Each leg of a wheeled machine ends in a plate that holds its castor.
- The leg is an angle of 2 mm sheet. At the foot its faces measure 104 and 96 mm from the outer corner, which is the datum. The plate is welded inside it.
- The castor has an M12 stem, 51 mm along the wider face and 39 mm along the other. Its nut is welded on top.
- The castor swivels, and its wheel trails the stem by 26 mm.
- Worst load: 220 kg rocking on two castors, or 1080 N on one.
- Left and right legs are mirror images. One part should serve both.
- Indoor use, painted with the leg. 1200 a year.

Bending sets the thickness. With the wheel trailing away from the wider face, the load acts 39 - 2 + 26 = 63 mm from that weld, which makes 68 N m. The straight edge there is 88 mm long. In 5 mm plate the stress is 68,000 / (88 x 25 / 6) = 185 N/mm², about four fifths of the yield of S235. A 3 mm plate would reach some 515 N/mm² and bend. This ignores the help of the second weld.

The plate measures 100 x 92 mm, which fits inside the leg's 2 mm walls, with 6 mm corners that clear the leg's bend. The stem's hole is 13 mm.

It is a flat laser-cut piece with no countersink or marked side, so turning it over makes the other hand. After tumbling it is welded to the leg and coated with it.

The model, in OpenSCAD:

```openscad
// Foot plate. Origin: the leg's outer corner, in the plate's middle plane.

$fn = 96;

eps = 0.01;
stout = 2;
clear_12 = 13;  // clearance hole for M12
leg_foot = [104, 96];
foot_plate = 5;
castor_inset = [51, 39];
corner_r = 6;

module rounded_rectangle(size, r) {
    offset(r)
        square([size.x - 2 * r, size.y - 2 * r], center = true);
}

difference() {
    translate([leg_foot.x / 2, leg_foot.y / 2, -foot_plate / 2])
        linear_extrude(foot_plate)
            rounded_rectangle([leg_foot.x - 2 * stout, leg_foot.y - 2 * stout], corner_r);

    translate([castor_inset.x, castor_inset.y, 0])
        cylinder(d = clear_12, h = foot_plate + 2 * eps, center = true);
}
```
